- Two of these go under each hood handle, one at each end, so 80 a year.
- Each stands between the handle's end, a round steel rod 8 across with an M4 thread in it, and a clear acrylic pane 5 thick with a 4.5 hole.
- An M4 screw from behind the pane pulls the rod against the pane with about 500 N. The piece must spread that load, since acrylic crazes under sharp pressure.
- Lifting the hood puts 25 N across the rod, 52 in front of the pane. The joint mustn't rock open.
- The rod's end must be hidden and centred. It has to seat 1 to 2 in front of the pane.
- Hands touch it, and it is wiped with alcohol.

Pressure on the acrylic sets the diameter. A bare 8 mm rod end with a 4.5 hole bears on 34 mm², or 15 MPa at 500 N. At 13 across a ferrule would bear on 117 mm², which brings it to 4.3 MPa, but 500 N is too little to keep the joint shut.

The sideways pull makes 25 x 52 = 1,300 N mm. The rod tips right over on its own edge, 4 from the middle, only below 325 N of clamping, but one side opens long before that. At 500 N the pull shifts the clamping force 1,300 / 500 = 2.6 off the middle, and a ring-shaped face stays shut all round only up to (D² + d²) / 8D. That is 1.8 for a ferrule 13 across on the pane and 1.3 for the rod's end on the ferrule's floor, so they need about 710 and 990 N.

So the hood's designer is asked to have the screw tightened to 1,500 N, about 1.2 N m. The force then shifts by 1,300 / 1,500 = 0.9, which keeps both joints shut, and a third of it can be lost as the acrylic creeps before the rod's end opens. At 13 across, 1,500 N would press the acrylic with 13 MPa. The ferrule is therefore 20 across and bears on 298 mm², or 5 MPa.

Behind the pane the load needs the same width, so a steel washer 20 across and 2 thick is asked of the hood's designer too. An M4 screw 16 long then still reaches 16 - 2 - 5 - 1.5 = 7.5 into the rod.

The piece is round and small, so it is turned from stainless 303 bar, which cuts freely and needs no coating. It is 4 high. A socket 8.2 across and 2.5 deep centres the rod and hides its end. The floor under it is 1.5 thick, with a 4.5 hole for the screw. A 1.2 chamfer on the outer front edge keeps it smooth to the hand and leaves a 4.7 rim round the socket.

The part in build123d (millimetres):

```python
"""Ferrule."""

import math
from build123d import *

HANDLE_D = 8
FERRULE_D, FERRULE_H, FERRULE_FLOOR, FERRULE_CHAMFER = 20, 4, 1.5, 1.2  # so wide that the acrylic bears 1,500 N at 5 MPa
CLEARANCE = {2: 2.4, 2.5: 2.9, 3: 3.4, 4: 4.5, 5: 5.5}


def rod(place, d, z0, z1, mode=Mode.ADD):
    with Locations(place * Pos(0, 0, (z0 + z1) / 2)):
        Cylinder(d / 2, abs(z1 - z0), mode=mode)


def bore(place, d, z0, z1, lead_in=0):
    """A round hole along the place's z, with a lead-in chamfer at z0."""
    rod(place, d, z0, z1, Mode.SUBTRACT)
    if lead_in:
        wide, narrow, way = d / 2 + lead_in, d / 2, math.copysign(1, z1 - z0)
        with Locations(place * Pos(0, 0, z0 + way * lead_in / 2)):
            Cone(*(wide, narrow)[::int(way)], lead_in, mode=Mode.SUBTRACT)


HERE = Location()

with BuildPart() as ferrule:
    rod(HERE, FERRULE_D, 0, FERRULE_H)
    chamfer(ferrule.edges().sort_by(Axis.Z)[-1], FERRULE_CHAMFER)
    bore(HERE, HANDLE_D + 0.2, FERRULE_FLOOR, FERRULE_H)
    bore(HERE, CLEARANCE[4], 0, FERRULE_H)

result = ferrule.part
```
